The middle of a robotic mower's nose is what usually meets a tree or a wall. It needs a soft face there, fixed to the glossy ASA shell.

- The nose face is free from its lower edge, 89 mm above the ground, to a ledge that starts to round off at about 122 mm.
- It leans back about 1 in 6 going up. Seen from above it curves back from the centre line by about 4 mm at 42 mm to the side, and about 16 mm at 80 mm.
- Corner pads begin 91 mm from the centre line at the bottom edge and about 98 mm at height 122; keep a visible gap.
- Bumps at 0.54 m/s, up to 300 N, many times a day.
- Sun, rain and frost for years; no scuffs on what it hits.
- 3,000 a year.

The pad has to be soft, weatherproof and shaped to a curved face. Moulded EPDM does all three; flat sheet would have to be bent round the nose and would pull at its ends for good.

The back copies the nose surface, so the adhesive layer stays even across the full width. EPDM takes adhesive poorly, so the back must be cleaned and coated with a primer made for EPDM before it is glued. The pad is 8 mm thick, measured straight ahead, which makes it the first thing to touch. It spans 164 mm at the bottom and 168 mm at the top, and fills the free face from 89 to 122 mm. That leaves 9 mm to each corner pad at the lower edge and more above.

A flat wall never bears on the whole face: the pad leans back 5.5 mm over its height and its ends lie about 16 mm behind its middle, so the wall meets the middle of the lower edge first. Once pressed in by 3 mm, the pad touches it over a patch about 75 mm wide and 18 mm high at the middle, roughly 800 mm², and 300 N is about 0.4 MPa. Solid EPDM bears that easily; a post or a corner presses harder, and the thickness is there for that. The outline's corners are rounded by 4 mm and the front edges by 2.5 mm, so no sharp lip catches and starts to peel.

The model, in CadQuery:

```python
"""Centre pad, in its place on the mower.

The origin lies on the ground under the rear axle, on the centre line. The nose points to -x, and z is the height above the ground.
"""

import cadquery as cq

SHELL_ROWS = [
    [(-447, 0, 216), (-433, 58, 212), (-416, 111, 210), (-442, 125, 215), (-440, 139, 212), (-435, 153, 201), (-423, 182, 166), (-405, 215, 128), (-408, 227, 10)],  # brow
    [(-471, 0, 132), (-468, 42, 132), (-455, 80, 134), (-470, 94, 144), (-465, 113, 144), (-455, 141, 140), (-437, 178, 128), (-412, 212, 104), (-420, 221, 10)],  # back of the nose ledge
    [(-494, 0, 128), (-491, 42, 128), (-477, 80, 130), (-475, 93, 128), (-470, 113, 126), (-460, 141, 122), (-442, 178, 110), (-417, 211, 88), (-432, 217, 10)],  # front of that ledge
    [(-507, 0, 50), (-504, 42, 50), (-493, 79, 50), (-490, 92, 50), (-484, 112, 50), (-474, 140, 50), (-456, 177, 50), (-430, 208, 50), (-448, 214, 10)],  # foot of the nose
    [(-540, 0, 45), (-540, 42, 45), (-540, 79, 45), (-540, 92, 45), (-540, 112, 45), (-540, 140, 45), (-540, 177, 45), (-540, 205, 45), (-540, 210, 10)],  # run-out, trimmed off
]
SMOOTH = 60  # a blend this long leaves no crease
STATION_BLENDS = [(12, 8), (7, 7), (7, 7), (8, 8), (0, 0)]  # on the deck, on the flank
LINE_BLENDS = [7, SMOOTH, 7, 6, 7, 7, 10, 9, 0]  # from the ridge outward
SHELL_WALL = 3
NOSE_TRIM = 89
NOSE_TRIM_X = -400
PAD_T = 8
CENTRE_PAD = [(-82, NOSE_TRIM), (82, NOSE_TRIM), (84, 122), (-84, 122)]  # seen from ahead: half width, z


def blended(corners, blends, steps):
    """A run of points for each corner of a polyline: the blend that rounds it."""
    runs = [[corners[0]]]
    for before, corner, after, blend in zip(corners, corners[1:], corners[2:], blends[1:]):
        a, b = [corner + (end - corner) * min(0.42, blend / (end - corner).Length) for end in (before, after)]
        runs.append([a * (1 - t) ** 2 + corner * (2 * t * (1 - t)) + b * (t * t) for t in (k / steps for k in range(steps + 1))])
    return runs + [[corners[-1]]]


def heading(run, k):
    """The direction of a run of points at its point k."""
    near = run[max(k - 1, 0):k + 2]
    return sum(((b - a).normalized() for a, b in zip(near, near[1:])), cq.Vector())


def shell_net():
    """Points and normals of the wall's middle, section by section."""
    lines = [
        sum(blended([cq.Vector(*row[j]) for row in SHELL_ROWS], [b[j > 4] for b in STATION_BLENDS], 4), [])
        for j in range(len(LINE_BLENDS))
    ]
    net = []
    for half in zip(*lines):
        runs = blended([cq.Vector(p.x, -p.y, p.z) for p in half[:0:-1]] + list(half), LINE_BLENDS[:0:-1] + LINE_BLENDS, 3)
        row = []
        for run, following in zip(runs, runs[1:]):
            row += [*run, (run[-1] + following[0]) * 0.5]
        net.append(row + runs[-1])
    along = list(zip(*net))
    return [
        [(p, heading(row, j).cross(heading(along[j], i)).normalized()) for j, p in enumerate(row)]
        for i, row in enumerate(net)
    ]


def curve(poles):
    """A uniform cubic B-spline with these poles, drawn through its knots."""
    def next_to_end(a, b, c):
        return a * (1 / 4) + b * (7 / 12) + c * (1 / 6)

    knots = [
        poles[0],
        next_to_end(*poles[1:4]),
        *((a + b * 4 + c) * (1 / 6) for a, b, c in zip(poles[2:], poles[3:], poles[4:-2])),
        next_to_end(*poles[-2:-5:-1]),
        poles[-1],
    ]
    return cq.Edge.makeSpline(
        knots,
        tangents=[(poles[1] - poles[0]) * 3, (poles[-1] - poles[-2]) * 3],
        parameters=[float(k) for k in range(len(knots))],
        scale=False,
    )


def nose_skin(offset):
    """Faces of the nose so far outside the wall's middle: the blend under its ledge, then the ruled strip down to its foot."""
    breaks = (0, 16, 31, 46, 61, 77)
    sections = []
    for row in shell_net()[6:12]:
        poles = [p + n * offset for p, n in row]
        sections.append(cq.Wire.assembleEdges([curve(poles[a:b + 1]) for a, b in zip(breaks, breaks[1:])]))
    blend = cq.Solid.makeLoft(sections[:5])
    strip = cq.Solid.makeLoft(sections[4:], True)
    return blend.Faces() + strip.Faces()


def on_shell(skin, y, z):
    """Where a line from ahead first meets the shell's outside."""
    line = cq.Edge.makeLine(cq.Vector(-600, y, z), cq.Vector(NOSE_TRIM_X, y, z))
    return cq.Vector(min(v.X for v in line.split(*skin).Vertices() if v.X > -599.9), y, z)


def pad_bed(y0, y1, z0, z1):
    """A patch of the nose, a little larger than a pad."""
    skin = nose_skin(SHELL_WALL / 2)
    ys, zs = [[a + (b - a) * k / count for k in range(count + 1)] for a, b, count in ((y0, y1, 12), (z0, z1, 3))]
    return cq.Face.makeSplineApprox([[on_shell(skin, y, z) for y in ys] for z in zs], tol=0.05)


bed = pad_bed(-86, 86, NOSE_TRIM - 3, 123)

outline = cq.Sketch().polygon([*CENTRE_PAD, CENTRE_PAD[0]]).vertices().fillet(4)
column = cq.Workplane("YZ", origin=(NOSE_TRIM_X, 0, 0)).placeSketch(outline).extrude(-130)

result = (
    cq.Workplane(obj=cq.Solid.extrudeLinear(bed, cq.Vector(-PAD_T, 0, 0)))
    .intersect(column)
    .faces("%BSPLINE")
    .faces("<X")
    .edges()
    .fillet(2.5)
)
```
